The operating panel of a transfer switch needs a facing that frames its lamps, keys and delay dials and gives the dials a scale. It lies in a recess 91.7 wide, 63.9 high and 0.5 mm deep, with 1.7 mm corners. From the recess's lower left corner, 3 mm lamps stand at x 22.7 and 69.3, at heights 56.3, 48.15, 40 and 31.85, and at x 46, at heights 56.3 and 44.1. Two dials, each turning 270° behind a 4.4 mm hole, are at x 36 and 56, height 25.7; four 10 mm keys that move 0.25 mm, in 10.4 mm holes, are at x 21.7, 37.9, 54.1 and 70.3, height 10.3. Fingers touch it, indoors; 10,000 a year.

Self-adhesive polyester film, 0.5 mm thick, fills the recess flush, so no edge stands up for a finger to lift. The outline is 91.3 x 63.5 mm with 1.5 mm corners, 0.2 short of the recess all round, which allows for hand placing.

A laser engraves the dials' scales and then cuts the 16 holes and the outline in the same setting. The marks therefore lie true to the holes, and no cutting die is needed.

The keys' holes are 11 mm, 0.5 clear all round. The film can sit 0.2 off its place and a key can stand 0.2 off in its 10.4 mm hole, so at worst 0.1 stays clear. In 10.6 mm holes, 0.3 clear, they would overlap by 0.1 and the key would rub. The lamps' holes are 3.6 mm. The dials' holes match the 4.4 mm openings behind them. Around each dial, seven ticks at 45° cover its 270°. They are 0.3 mm wide and 0.3 deep, leave 0.2 mm of film beneath, and begin 0.25 mm outside the hole.

The part in CadQuery (millimetres):

```python
"""Keypad overlay, seen from the front: x to the right, z up, y into the panel.
The recess's lower left corner lies at x 11.5, z -80.5, and the film's face at y -112.5."""

import cadquery as cq

FRONT = -112.5
SIDES = (1, -1)  # the two sides of the panel's middle, PANEL_X
OVERLAY = (11.7, 103, -80.3, -16.8)
FILM = 0.5
LABEL_CORNER = 1.5
PANEL_X = 57.5
LAMPS = [(PANEL_X + s * 23.3, -24.2 - 8.15 * k) for s in SIDES for k in range(4)] + [(PANEL_X, -24.2), (PANEL_X, -36.4)]
DIALS = [(PANEL_X - s * 10, -54.8) for s in SIDES]
KEYS = [(PANEL_X + 16.2 * (k - 1.5), -70.2) for k in range(4)]
KEY_D = 10
OVERLAY_HOLES = [(3.6, LAMPS), (4.4, DIALS), (KEY_D + 1, KEYS)]  # a key stays clear though film and key each stand 0.2 off

x0, x1, z0, z1 = OVERLAY
back = cq.Workplane("XZ", origin=(0, FRONT + FILM, 0))

overlay = (
    back.moveTo((x0 + x1) / 2, (z0 + z1) / 2)
    .rect(x1 - x0, z1 - z0)
    .extrude(FILM)
    .edges("|Y")
    .fillet(LABEL_CORNER)
)

for diameter, centres in OVERLAY_HOLES:
    overlay = overlay.cut(back.pushPoints(centres).circle(diameter / 2).extrude(FILM))

# Dial ticks, engraved from the front; their round ends are centred on radii 2.6 and 3.4
for x, z in DIALS:
    ticks = (
        cq.Workplane("XZ", origin=(x, FRONT, z))
        .polarArray((2.6 + 3.4) / 2, -45, 270, 7)
        .slot2D(3.4 - 2.6 + 0.3, 0.3)
        .extrude(-0.3)
    )
    overlay = overlay.cut(ticks)

result = overlay
```
